This cover closes the upper nose of a small rover and comes off by hand to reach the driving camera. Zero is the camera's tilt axis; y runs back, z up, x to the left; mm.
- The hull's nose is a half-round of radius 24 about that axis. The opening spans x = ±44 forward of y = 1.5. Its lower edge is at z = 0, but at z = 12.5 for x above 33.5.
- The hull offers a tongue 2.5 long from z = 18 to 21.3, interrupted for 9.6 at x = ±20.5. Two 6 × 2 magnets sit there at z = 18.
- The lens, 16.5 across, ends 18.5 ahead of the axis and tilts from 10° down to 35° up.
- A lamp 20 across shines forward at x = 33.5, z = 3.5.
- A microphone listens at x = -24, z = 0.
- Dust and knocks; ten a year.

The lens rim sweeps a radius of hypot(18.5, 8.25) = 20.3 mm. A shell 2.4 mm thick inside the 24 mm outline leaves 21.6 mm, so the lens clears it at every tilt.

At 35° up the lens centre rises 18.5 × sin 35° = 10.6 mm. The opening is therefore egg-shaped, with its upper arc centred at 10.5 mm. The seam crosses this opening, the lamp's and the 4.8 mm microphone hole, so the cover carries only their upper parts. It stands 0.3 mm clear of the hull along the seam.

Under the top edge, a groove takes the tongue with 0.2 mm of play and bears the cover's weight. Two round pads, 9 mm across, hold the mating magnets, which only draw it home.

It is printed in PETG on its side. The layers then follow the curve, and a knock bends them instead of parting them.

The part in FreeCAD (millimetres):

```python
"""Front cover."""

import FreeCAD as App
import Part
from FreeCAD import Vector
from math import asin, cos, sin

GAP = 0.3  # play of a printed fit
FIT = 0.1  # the groove's roof lies this far below the shell's inside
PITCH, LINKS, TEETH = 15.5, 32, 12
RUN = LINKS // 2 - TEETH // 2  # links in a straight run
WHEELBASE = RUN * PITCH
MAGNET_D, MAGNET_H = 6, 2
HULL_R, WALL, BODY_X, SIDE_WALL = 24, 2.4, 50.5, 3
ROOM_R, ROOM_X = HULL_R - WALL, BODY_X - SIDE_WALL
COVER_X, COVER_Y = 44, 1.5
LIP_L, LIP_PLAY, LIP_WALL = 2.5, 0.2, 1.8  # tongue and groove along the cover's top edge
RIM_Z = 18
EYE = dict(x=0, low_z=0, low_r=12.5, high_z=10.5, high_r=8.3)
LAMP = dict(x=33.5, low_z=4, low_r=11, high_z=12.5, high_r=6.3)
RECESS_EDGE = 1.8
MIC_X, MIC_HOLE, MIC_Y = -24, 4.8, -20
COVER_MAGNET_X = 20.5
COVER_MAGNET_Z = 18
MAGNET_PAD = 9


def both(size):
    return -size, size


def around(middle, size):
    return middle - size / 2, middle + size / 2


def block(xs, ys, zs):
    spans = (xs, ys, zs)
    return Part.makeBox(*[abs(b - a) for a, b in spans], Vector(*[min(span) for span in spans]))


def rod(d, start, end):
    way = Vector(*end) - Vector(*start)
    return Part.makeCylinder(d / 2, way.Length, Vector(*start), way)


def hull_form(radius, x0, x1):
    """The hull's side outline, half-round about both axles."""
    front_low, front_high = Vector(x0, 0, -radius), Vector(x0, 0, radius)
    back_low, back_high = Vector(x0, WHEELBASE, -radius), Vector(x0, WHEELBASE, radius)
    outline = Part.Wire([
        Part.Arc(front_high, Vector(x0, -radius, 0), front_low).toShape(),
        Part.LineSegment(front_low, back_low).toShape(),
        Part.Arc(back_low, Vector(x0, WHEELBASE + radius, 0), back_high).toShape(),
        Part.LineSegment(back_high, front_high).toShape(),
    ])
    return Part.Face(outline).extrude(Vector(x1 - x0, 0, 0))


def recess(x, low_z, low_r, high_z, high_r):
    """An egg-shaped opening in the nose."""
    lean = asin((low_r - high_r) / (high_z - low_z))
    rim = [(r * cos(lean), z + r * sin(lean)) for z, r in ((low_z, low_r), (high_z, high_r))]
    (left_low, left_high), (right_low, right_high) = [[Vector(x + s * u, 0, z) for u, z in rim] for s in (-1, 1)]
    egg = Part.Wire([
        Part.Arc(left_low, Vector(x, 0, low_z - low_r), right_low).toShape(),
        Part.LineSegment(right_low, right_high).toShape(),
        Part.Arc(right_high, Vector(x, 0, high_z + high_r), left_high).toShape(),
        Part.LineSegment(left_high, left_low).toShape(),
    ])
    return Part.Face(egg).extrude(Vector(0, -HULL_R - 1, 0))


def centre_skin():
    """The hull's whole shell, from which this cover is cut."""
    skin = hull_form(HULL_R, -BODY_X, BODY_X).cut(hull_form(ROOM_R, -ROOM_X, ROOM_X))
    for opening in (EYE, LAMP):
        skin = skin.cut(recess(**opening))
    nose = max((f for f in skin.Faces if f.CenterOfMass.y < 0 and len(f.Wires) == 3), key=lambda f: f.Area)
    inner_wires = [wire for wire in nose.Wires if not wire.isSame(nose.OuterWire)]
    skin = skin.makeFillet(RECESS_EDGE, [e for wire in inner_wires for e in wire.Edges])
    return skin.cut(rod(MIC_HOLE, (MIC_X, MIC_Y, 0), (MIC_X, -HULL_R - 1, 0)))


def front_cover_room(gap):
    corners = [(gap - COVER_X, gap), (LAMP["x"], gap), (LAMP["x"], LAMP["high_z"] + gap), (COVER_X - gap, LAMP["high_z"] + gap),
               (COVER_X - gap, 2 * HULL_R), (gap - COVER_X, 2 * HULL_R)]
    outline = Part.makePolygon([Vector(x, COVER_Y, z) for x, z in corners + corners[:1]])
    return Part.Face(outline).extrude(Vector(0, -2 * HULL_R, 0))


def cover_fastening(cover, face_y, way):
    """Two pads under the deck hold a cover's magnets; the groove between them takes the body's tongue"""
    back = face_y + way * (LIP_L + LIP_PLAY + LIP_WALL)
    between_pads = both(COVER_MAGNET_X - MAGNET_PAD / 2)
    pads = [block(both(COVER_MAGNET_X), (face_y, back), (RIM_Z - LIP_PLAY - LIP_WALL, ROOM_R + 1))]
    hollows = [block(between_pads, (face_y, face_y + way * (LIP_L + LIP_PLAY)), (RIM_Z - LIP_PLAY, ROOM_R - FIT))]
    for x in both(COVER_MAGNET_X):
        pads.append(rod(MAGNET_PAD, (x, face_y, COVER_MAGNET_Z), (x, back, COVER_MAGNET_Z)))
        pads.append(block(around(x, MAGNET_PAD), (face_y, back), (COVER_MAGNET_Z, ROOM_R + 1)))
        hollows.append(rod(MAGNET_D + GAP, (x, face_y, COVER_MAGNET_Z), (x, face_y + way * MAGNET_H, COVER_MAGNET_Z)))
    cover = cover.multiFuse(pads).removeSplitter()
    for hollow in hollows:
        cover = cover.cut(hollow)
    return cover.removeSplitter()


cover = centre_skin().common(front_cover_room(GAP))
cover = cover_fastening(cover, COVER_Y, -1)

result = cover
Part.show(result)
```
